A badge has to be fixed to the front of a toy helmet by a small piece that a child fits without tools, using 20 N at most. The helmet is round, with a radius of 15.9 mm. From the plane that touches its front a 4.9 mm hole runs up to 7.0 mm inward, with a counterbore 6.2 mm wide and 0.8 mm deep at its mouth and open space behind it; the badge's back lies on that same plane and has a hollow 4.76 mm wide and 2.1 mm deep, with a 3.24 mm post standing 4 mm from the hole's axis. The badge weighs under a gram, both neighbours are ABS, everything must come apart again, and one is used in each of 50,000 toys a year.

One side is a pin hole and the other the underside of a stud-fitting tile, so the piece is half pin, half stud. It is acetal, because the pin half has to spring.

The leg is 7.9 mm long, with a 4.8 mm shank split into two prongs. Their 5.3 mm lips open behind the hole, from 7.1 mm on. A 5.9 mm collar fills the counterbore. Its flat end is level with the foremost line of the round helmet and stands about 0.3 mm proud at the sides, so the badge can lie flat on the collar.

On the collar stands a stud 4.8 mm across and 1.7 mm high. It is 0.04 mm wider than the badge's hollow and presses 0.02 mm into the post, which gives the grip; 0.4 mm stays free above it.

The piece is moulded lying and gated at the collar. The tool's halves form the slot, and two slides meet in a bore through leg and stud, which keeps the walls thin.

The part in CadQuery (millimetres):

```python
"""Stud pin."""

import cadquery as cq

PITCH = 8
PLAY = 0.1  # off each side of a piece
STUD_D = 4.8
STUD_H = 1.7
HOLE_D = 4.9
CBORE = 0.8
PIN_D, PIN_BORE, COLLAR_D, LIP_D, PIN_SLOT = 4.8, 3.2, 5.9, 5.3, 1.2
PRONG, LIP_W = 6.4, 2.4  # length of a pin's prongs, and width of the ribs and lips on their backs
RIB_D = HOLE_D + 0.06


def turned(points):
    """A profile of (radius, z), revolved about Z."""
    return cq.Workplane("XZ").polyline(points).close().revolve(360, (0, 0, 0), (0, 1, 0))


def backs(profile):
    """A ridge of (diameter, z) on each side of a pin, where its slots let it give."""
    ridges = turned([(d / 2, -z) for d, z in profile])
    return ridges.intersect(cq.Workplane("XY").box(2 * PITCH, LIP_W, 4 * PITCH))


def pin_leg(length):
    """One leg of a friction pin, from its collar at z = 0. The shank is under the hole's size; two prongs carry a friction rib and a lip each.
    The lips bend them 0.23, with 6 N each: ramps of 33 and 40 degrees take a leg in with about 12 N and out with 15."""
    end, sunk = length - PLAY, PIN_D - 0.6
    catch, root = end - CBORE, length - PRONG
    shank = [(PIN_BORE, 0), (COLLAR_D, 0), (COLLAR_D, CBORE), (PIN_D, CBORE), (PIN_D, end - 0.3), (PIN_D - 0.3, end), (PIN_BORE, end)]
    ridge = [(sunk, catch - 4), (RIB_D, catch - 3), (RIB_D, catch), (LIP_D, catch + 0.2), (LIP_D, catch + 0.3), (PIN_D - 0.15, end), (sunk, end)]
    slot_end = length + PIN_SLOT
    slot = (
        cq.Workplane("XZ")
        .center(0, -(root + slot_end) / 2)
        .slot2D(slot_end - root, PIN_SLOT, 90)
        .extrude(PITCH, both=True)
    )
    return turned([(d / 2, -z) for d, z in shank]).union(backs(ridge)).cut(slot)


stud = cq.Workplane("XY").circle(STUD_D / 2).circle(PIN_BORE / 2 - 0.1).extrude(STUD_H)

result = pin_leg(PITCH).union(stud)
```
